On an exoskeleton joint, an arm swings through 120° in a long slot in a round housing, and fingers must not get into that slot at any angle. This guard turns with the arm. Heights count outward from the joint's inner face. The housing's rim is 100 mm in diameter. The slot is open from 7 to 18 mm, and the housing's neck crosses above it at 18, with a groove 109 mm across for the guard. The arm is 29.8 mm wide and lies between 7.5 and 17.5. From 52 mm below the axis it runs inside a tube 30 mm wide, which leaves 3 mm free over the arm. A thin sensor lead comes up through the arm's middle there. No gap may exceed 1.5 mm. The guard carries no load but hand pressure. 80 are needed a year.

If the guard travels with the arm, a closed ring covers the slot at every angle, and no sliding plates are needed. Its bore is 101 mm, which leaves 0.5 mm to the rim, and its wall is 2.5 mm. It starts at 8.2 mm, 1.2 above the slot's lower edge, and ends at 17.5, so it passes 0.5 mm under the neck.

The ring has to straddle the arm. There it is cut away for a width of 30.2 mm and rises to 20.2 mm, so that it bridges over the top. From the bridge a flat tenon, 27.8 mm wide and 2.7 mm thick, reaches 12 mm into the tube. It nearly fills the free space above the arm and gives a face for bonding. A slot 5.2 mm wide in the tenon lets the lead through.

A thin ring with a step and a tenon would be awkward to mill. PA12 powder printing makes it in one piece without tooling, tough enough for a hand's pressure.

The part in build123d (millimetres):

```python
"""Shutter. It straddles the output arm, and its tenon lies on the arm's tongue inside the sleeve."""

from build123d import *

SLEEVE_TOP = 52
DUCT_W = 5.2
HOUSING_D = 100
SHUTTER_PLAY = 0.5
SHUTTER_D = 106
SHUTTER_FOOT = 8.2
SHUTTER_TENON = 12
OUTPUT_SPAN = (7.5, 20.5)
OUTPUT_NECK_TOP = 17.5
OUTPUT_W = 29.8
CUT = Mode.SUBTRACT


def outline(*corners, on=Plane.XY):
    """A polygon; a third number rounds that corner."""
    with BuildSketch() as sketch:
        with BuildLine():
            Polyline(*[c[:2] for c in corners], close=True)
        make_face()
        for x, y, radius in (c for c in corners if len(c) > 2):
            fillet(sketch.vertices().sort_by_distance((x, y, 0))[0], radius)
    face = sketch.face()
    return on * (face if face.normal_at().Z > 0 else -face)


def turned(*corners, mode=Mode.ADD):
    """Revolves a section of (diameter, height) corners about Z."""
    revolve(outline(*[(c[0] / 2, *c[1:]) for c in corners], on=Plane.XZ), Axis.Z, mode=mode)


def block(xs, ys, zs, mode=Mode.ADD):
    with Locations(tuple(sum(span) / 2 for span in (xs, ys, zs))):
        Box(*(abs(b - a) for a, b in (xs, ys, zs)), mode=mode)


def pocket(x, y, w, h, radius, floor, top):
    with BuildSketch() as shape:
        with Locations((x, y)):
            if 2 * radius < min(w, h):
                RectangleRounded(w, h, radius)
            else:
                SlotOverall(max(w, h), min(w, h), rotation=0 if w > h else 90)
    extrude(Plane.XY.offset(floor) * shape.sketch, top - floor, mode=CUT)


bore, top, half = HOUSING_D + 2 * SHUTTER_PLAY, OUTPUT_SPAN[1] - 0.3, OUTPUT_W / 2
end = -SLEEVE_TOP - SHUTTER_TENON
with BuildPart() as shutter:
    turned((bore, SHUTTER_FOOT), (SHUTTER_D, SHUTTER_FOOT), (SHUTTER_D, top), (bore, top))
    block((-SHUTTER_D, SHUTTER_D), (5 - SLEEVE_TOP, SHUTTER_D), (OUTPUT_NECK_TOP, top), CUT)
    block((-half - 0.2, half + 0.2), (end, 0), (0, OUTPUT_NECK_TOP), CUT)
    block((1 - half, half - 1), (end, 1 - SLEEVE_TOP), (OUTPUT_NECK_TOP, top))
    pocket(0, end, DUCT_W, 2 * (SHUTTER_TENON - 2), 1, 0, top)  # for the sole sensor's lead

result = shutter.part
```
